- This is the iron of a cage rotor in a 1,490 W, four-pole, 60 Hz pump motor. It carries the field and holds an aluminium cage that is cast through it.
- Datum: the drive end of the stator core, which is 102 mm long with a 98 mm bore and 36 slots.
- Air gap: 0.3 to 0.5 mm a side. The field in it peaks at 0.72 T.
- Shaft: 36.06 mm across, with a collar of 39 mm that stops the core level with the datum.
- The cage needs about 1,600 mm² of bar section in all, and the melt must not escape into the air gap.
- Torque: 8.1 N m rated, 24 N m peak, at 1,750 rpm. It should start from rest without sticking.
- Volume: 2,000 a year.

The stack is 102 mm long, the same as the stator, so that the whole of both cores works. It is stamped from 0.5 mm electrical steel, because the field moves through the rotor while it slips and solid steel would waste power in eddy currents.

- **Slots:** 28, not 36 like the stator, so the teeth never all line up. They also skew by 10°, one stator slot, along the stack. Both help it to start without sticking.
- **Slot shape:** a drop between parallel teeth of 4.8 mm. The teeth carry 0.72 × 10.9/4.8 = 1.6 T. Each slot gives 58 mm² for aluminium.
- **Closed tops:** 0.8 mm of steel stays over each slot and keeps the melt in.
- **Outside:** 97.3 mm, a gap of 0.35 mm. It is ground between the shaft's centres, so that the gap is even.
- **Bore:** 36 mm, shrunk on the 36.06 mm shaft. This grip carries the torque without a key.

CAD program (CadQuery, mm):

```python
"""Rotor core, drawn along X from its rear end; the datum, at the drive end, is x = 102."""

import math
import cadquery as cq

CORE_L = 102
STATOR_BORE = 98
AIR_GAP = 0.35
SLOTS = 36
SLOT_STEP = 360 / SLOTS
BARS, BAR_ARCS_R, ROTOR_TOOTH = 28, (35, 45.2), 4.8  # the bars are drops between parallel teeth; radii to the centres of their two arcs
SKEW = SLOT_STEP
ROTOR_SEAT_D = 36


def polar(r, angle):
    return r * math.cos(math.radians(angle)), r * math.sin(math.radians(angle))


def ring(bore, outside, length):
    """A plain ring."""
    return cq.Workplane("YZ").circle(outside / 2).circle(bore / 2).extrude(length)


def bar_outline():
    """A rotor slot on the u axis."""
    flank = 180 / BARS
    (low, narrow), (high, wide) = ((r, polar(r, flank)[1] - ROTOR_TOOTH / 2) for r in BAR_ARCS_R)
    u, v = polar(1, 90 + flank)
    return (
        cq.Workplane("YZ")
        .moveTo(high + wide * u, -wide * v)
        .threePointArc((high + wide, 0), (high + wide * u, wide * v))
        .lineTo(low + narrow * u, narrow * v)
        .threePointArc((low - narrow, 0), (low + narrow * u, -narrow * v))
        .close()
        .val()
    )


def rotor_bars():
    slot = bar_outline()
    sections = [
        slot.moved(cq.Location(cq.Vector(share * CORE_L, 0, 0), cq.Vector(1, 0, 0), share * SKEW))
        for share in (0, 0.5, 1)
    ]
    bar = cq.Solid.makeLoft(sections, True)
    return cq.Compound.makeCompound(
        [bar.rotate(cq.Vector(0, 0, 0), cq.Vector(1, 0, 0), 360 * k / BARS) for k in range(BARS)]
    )


stock = 0

core = ring(ROTOR_SEAT_D - 2 * stock, STATOR_BORE - 2 * AIR_GAP + 2 * stock, CORE_L)

result = core.cut(rotor_bars(), clean=False)
```
